This plate closes the sloping front of a heat press's console and carries its controls. 400 a year, indoors.

Positions are from the centre of the console's opening, x right and y up, in mm.
- Opening 120 × 60 in a cast wall 6 thick; fixing holes of 3.4 at (±50, ±35). Flat room around it: 160 × 85.
- A display board hangs behind, its front 10 behind the plate's front face, on four M3 fixings at x −53.5 and 21.5, y −23.5 and 6.
- Four 6 × 6 key switches on that board reach 0.5 past the front face, at x −42.5, −29, −15.5 and −2, y −13.
- A clear window 0.5 thick lies flush with the front: 50 × 28 about (−20, 13), joined to 20 × 10 about (−44, 22).
- A printed film of 127 × 74 is bonded over the front, so nothing but the keys may stand proud under it.
- The plate must be earthed from inside, near (45, 0).

The plate has to cover the opening, hold a board at a fixed depth and stay flat under a film. I make it from DC01 sheet, 1.5 mm thick, laser cut and powder coated. At 138 × 82 mm it laps the opening by 9 mm at the ends and 11 mm above and below.

Screw heads would show through the film, so all fixings are studs and posts pressed into plain holes: 3 mm for the four fixing studs, 4.2 mm for the board's posts and 4 mm for the earth stud.

Coated all over, the plate would have no sure earth, as powder insulates. The studs and posts must be pressed in before coating, their threads masked, and a circle 12 mm across around the earth stud kept bare on the back.

The key holes are 10 mm across, which clears the 8.5 mm diagonal of a switch. At 13.5 mm pitch they leave webs of 3.5 mm, over twice the thickness. The window's cut-out follows its two joined rectangles with 0.3 mm of play all round.

The part in CadQuery (millimetres):

```python
"""Panel plate."""

import cadquery as cq

PANEL_EARTH = (45, 0)
PANEL_SIZE = (138, 82)
PANEL_T = 1.5
PANEL_STUDS = [(u, v) for u in (-50, 50) for v in (-35, 35)]
WINDOW_PANES = [((-20, 13), (50, 28)), ((-44, 22), (20, 10))]
KEYS = [(-42.5 + 13.5 * k, -13) for k in range(4)]
KEY_HOLE = 10  # the stem of a switch comes up through it, to 0.5 past the front face
POST_D = 4.2
DISPLAY_POSTS = [(u, v) for u in (-53.5, 21.5) for v in (-23.5, 6)]


def window(play=0):
    panes = cq.Workplane("XY")
    for centre, size in WINDOW_PANES:
        pane = (
            cq.Workplane("XY")
            .center(*centre)
            .rect(*[side + play for side in size])
            .extrude(PANEL_T)
            .edges("|Z")
            .fillet(2)
        )
        panes = panes.union(pane)
    return panes


plate = (
    cq.Workplane("XY")
    .rect(*PANEL_SIZE)
    .extrude(PANEL_T)
    .edges("|Z")
    .fillet(2)
    .cut(window(0.6))
)
for places, d in ((KEYS, KEY_HOLE), (PANEL_STUDS, 3), (DISPLAY_POSTS, POST_D), ([PANEL_EARTH], 4)):
    plate = plate.faces(">Z").workplane(origin=(0, 0, 0)).pushPoints(places).hole(d)

result = plate
```
